Needed: 1,000 shafts a year for a vacuum pump's spindle, which turns at 27,000 rpm with 35 N mm and must be stiff. The datum is the lower bearing's top face, heights upward. Neighbours along the shaft:

- lock nuts M8 × 1 at −16 to −8 and 169.9 to 177.9 mm
- bearings of 10 mm bore at −8 to 0 and 78 to 86 mm, inner rings 14.8 mm outside
- a magnet of 14 mm bore at 15.5 to 35.5 mm, fitted from below
- a steel hub of 9 mm bore at 86 to 107 mm, which must not shift
- a washer of 8 mm bore at 163.4 to 169.9 mm, which slides on and centres the rotor

A bore at least 26 mm wide surrounds the shaft between magnet and upper bearing. The ends may reach −22 and 185 mm. The shaft must be held by its top end while either nut is tightened.

Every seat affects balance, so the shaft is turned from stainless 420, hardened, tempered and ground between centres. Relief grooves at the shoulders let the wheel run out.

The seats get smaller from the middle to both ends, so each part goes on from its own side. The 18 mm waist between magnet and upper bearing is (18/14)⁴ = 2.7 times as stiff as a 14 mm one, and its lower shoulder locates the magnet. Shoulders of about 14 mm stop the bearings at 0 and 78 mm.

The journals are 10.004 mm. The hub's seat is 9.012 mm, a 12 µm press fit, with a slight taper to lead it in. Above it the stem drops to 8.4 mm, so the hub passes freely. A 7.99 mm land guides the washer.

A 4 mm hexagon socket, 5 mm deep in the top, takes a key that holds the shaft against either nut.

The model, in OpenSCAD:

```openscad
// Shaft.

$fn = 96;

EDGE = 0.5;                                 // chamfers
SLIP = 0.025;
EASY = 0.05;
THREAD_UNDERCUT = 0.8;
CONE_H = 62;
BODY_H = 43;
SPIGOT_H = 5.5;
LOWER_ROW = 1.1;
ROW_GAP = 0.7;
NEST_H = 1.2;
ROTOR_L = 82.5;
BEARING_BORE_R = 5;
BEARING_W = 8;
SHAFT_Z = 24.5;
SPAN = 78;
SHAFT_R = 7;
WAIST_R = 9;
STEM_R = 4.2;
SHAFT_M = 8;
RELIEF = 1.5;
GRIND_UNDERCUT = 0.2;
SEAT_LEAD = 0.1;
SEAT_LEAD_ANGLE = 10;
JOURNAL_R = BEARING_BORE_R + 0.002;         // k5
TAIL = 17.5;
TOP_THREAD = 11.5;
TOP_PROUD = 11.5;
CENTRE_DEPTH = 4.5;
KEY_AF = 4;                                 // a hexagon key holds the shaft while its nuts are turned
KEY_DEPTH = 5;
KEY_PILOT_DEPTH = 6.5;
HUB_BORE_R = 4.5;
HUB_GRIP = 0.006;
HUB_NECK = 13;
HUB_RIM = 2;
HUB_CONE = 6;
WASHER_CONE = 5;
WASHER_PLAY = 0.005;
CORE_Z = 40;
CORE_H = 20;
PILE_Z = CONE_H + BODY_H + SPIGOT_H + NEST_H;
HUB_Z = SHAFT_Z + SPAN + BEARING_W;
ROTOR_Z = PILE_Z - ROW_GAP - LOWER_ROW;
eps = 0.01;

MAGNET_TOP = CORE_Z + CORE_H - SHAFT_Z;
HUB_L = HUB_NECK + HUB_RIM + HUB_CONE;
HUB_FROM = HUB_Z - SHAFT_Z - EDGE;
SHAFT_TOP = ROTOR_Z + ROTOR_L + TOP_PROUD - SHAFT_Z;

// ground seats
MAGNET_R = SHAFT_R - SLIP;
HUB_R = HUB_BORE_R + HUB_GRIP;
LAND_R = SHAFT_M / 2 - WASHER_PLAY;         // guides the rotor washer
LAND_TOP = SHAFT_TOP - TOP_THREAD;
LAND_FOOT = LAND_TOP - 2 * WASHER_CONE;

// inner radius, outer radius, from, to
SHAFT_RELIEFS = [
    [SHAFT_M / 2 - THREAD_UNDERCUT, SHAFT_M / 2 + eps, 1 - BEARING_W - RELIEF, 1 - BEARING_W],
    [JOURNAL_R - GRIND_UNDERCUT, SHAFT_R, -RELIEF, 0],
    [SHAFT_R - GRIND_UNDERCUT, WAIST_R, MAGNET_TOP - RELIEF, MAGNET_TOP],
    [JOURNAL_R - GRIND_UNDERCUT, SHAFT_R, SPAN, SPAN + RELIEF]
];

// The taper at the end of a press seat.
function lead_in(r, z, way) =
    [[r - SEAT_LEAD, z], [r, z + way * SEAT_LEAD / tan(SEAT_LEAD_ANGLE)]];

function reversed(points) = [for (i = [len(points) - 1 : -1 : 0]) points[i]];

// The outline from each tip to the waist.
r = SHAFT_M / 2;
lead = THREAD_UNDERCUT;
hub_top = HUB_FROM + HUB_L;

lower = concat(
    [[r - lead, -TAIL], [r, lead - TAIL], [r, 1 - BEARING_W]],
    lead_in(JOURNAL_R, 1 - BEARING_W, 1),
    [[JOURNAL_R, 0], [MAGNET_R, 0], [MAGNET_R, MAGNET_TOP], [WAIST_R, MAGNET_TOP]]
);

upper = concat(
    [[r - lead, SHAFT_TOP], [r, SHAFT_TOP - lead], [r, LAND_TOP],
     [LAND_R, LAND_TOP - EDGE], [LAND_R, LAND_FOOT],
     [STEM_R, LAND_FOOT - EDGE], [STEM_R, hub_top]],
    lead_in(HUB_R, hub_top, -1),
    [[HUB_R, HUB_FROM]],
    lead_in(JOURNAL_R, HUB_FROM, -1),
    [[JOURNAL_R, SPAN], [SHAFT_R, SPAN], [SHAFT_R, SPAN - BEARING_W],
     [WAIST_R, SPAN - BEARING_W - 2]]
);

centre_r = CENTRE_DEPTH * tan(30);

module shaft_profile() {
    difference() {
        polygon(concat(
            [[0, CENTRE_DEPTH - TAIL], [centre_r, -TAIL]],
            lower,
            reversed(upper),
            [[centre_r, SHAFT_TOP], [0, SHAFT_TOP - CENTRE_DEPTH]]
        ));
        for (relief = SHAFT_RELIEFS)
            translate([relief[0], relief[2]])
                square([relief[1] - relief[0], relief[3] - relief[2]]);
    }
}

module key_socket() {
    translate([0, 0, SHAFT_TOP - KEY_PILOT_DEPTH])
        cylinder(r = KEY_AF / 2 + EASY, h = KEY_PILOT_DEPTH + eps);
    translate([0, 0, SHAFT_TOP - KEY_DEPTH])
        cylinder(r = (KEY_AF / 2 + SLIP) / cos(30), h = KEY_DEPTH + eps, $fn = 6);
}

module shaft() {
    difference() {
        rotate_extrude() shaft_profile();
        key_socket();
    }
}

shaft();
```
